An operator unlocks reticle pods with a lever that swings level over a bench. The grip stands upright at the lever's end, 225 mm from the pivot.
- It is held by one whole hand, often gloved. Normal effort is 30 N at most; a pull of 200 N against the end stop must do no harm.
- It goes on a steel spindle: a shoulder 18 mm wide, and above it a 12 mm stud, 38 mm high. The stud's first 12 mm are plain, the rest is threaded M12.
- The hand twists against the grip as the lever swings through 60°. The grip must not work loose.
- Up to 48 mm round its axis is free.
- It stands in an ISO class 5 room and is wiped with dilute isopropanol, so it should have no grooves that hold dirt.
- Quantity: 100 a year.

For a whole hand the grip is 98 mm long and 30 mm thick. It narrows in a smooth curve over its lower 60 mm, to 22 mm at the foot, which still covers the spindle's shoulder. The top is slightly domed. Turned from black acetal bar and polished, it has a plain surface that wipes clean and needs no coating.

The bore takes the plain part of the stud in a 12.1 mm mouth, 14 mm deep, so that the side load doesn't rest on the thread alone. The M12 thread follows. A 200 N pull at mid-height acts 30 mm above the stud's middle, and presses on the bore with 200 / (12 × 38) + 6 × 200 × 30 / (12 × 38²) = 2.5 MPa at the stud's end. That is little for acetal.

Twisting could unscrew the grip. An M3 set screw, 10 mm above the foot, bears on the stud's plain part and prevents that. It is 6 mm long and ends just below the surface.

CAD program (CadQuery, mm):

```python
"""Grip."""

import cadquery as cq

GRIP_D, GRIP_NECK, GRIP_H, GRIP_TAPER, GRIP_DOME, GRIP_EDGE = 30, 22, 98, 60, 2, 1
GRIP_M = 12
GRIP_MOUTH = 14
GRIP_BORE_DEEP = 45
GRIP_LOCK_Z, GRIP_LOCK_L = 10, 6  # a set screw keeps the grip from unscrewing
GRIP_LOCK = cq.Plane((0, GRIP_M / 2 + GRIP_LOCK_L, GRIP_LOCK_Z), (1, 0, 0), (0, 1, 0))
TAPPED = {2.5: 9, 3: 10, 4: 14, 5: 15}  # depth of a blind hole by its thread
RUN = 0.05

dome_r = GRIP_DOME / 2 + (GRIP_D / 2) ** 2 / (2 * GRIP_DOME)

grip = (
    cq.Workplane("XZ")
    .moveTo(0, GRIP_H)
    .radiusArc((GRIP_D / 2, GRIP_H - GRIP_DOME), dome_r)
    .lineTo(GRIP_D / 2, GRIP_TAPER)
    .tangentArcPoint((GRIP_NECK / 2, 0), relative=False)
    .lineTo(0, 0)
    .close()
    .revolve(360, (0, 0, 0), (0, 1, 0))
    .edges(cq.selectors.NearestToPointSelector((0, 0, GRIP_H - GRIP_DOME)))
    .fillet(GRIP_EDGE)
)
grip = (
    grip.cut(cq.Workplane("XY").circle(GRIP_M / 2).extrude(GRIP_BORE_DEEP))
    .cut(cq.Workplane("XY").circle(GRIP_M / 2 + RUN).extrude(GRIP_MOUTH))
    .cut(cq.Workplane(GRIP_LOCK).circle(3 / 2).extrude(TAPPED[3], both=True))  # M3
)

result = grip
```
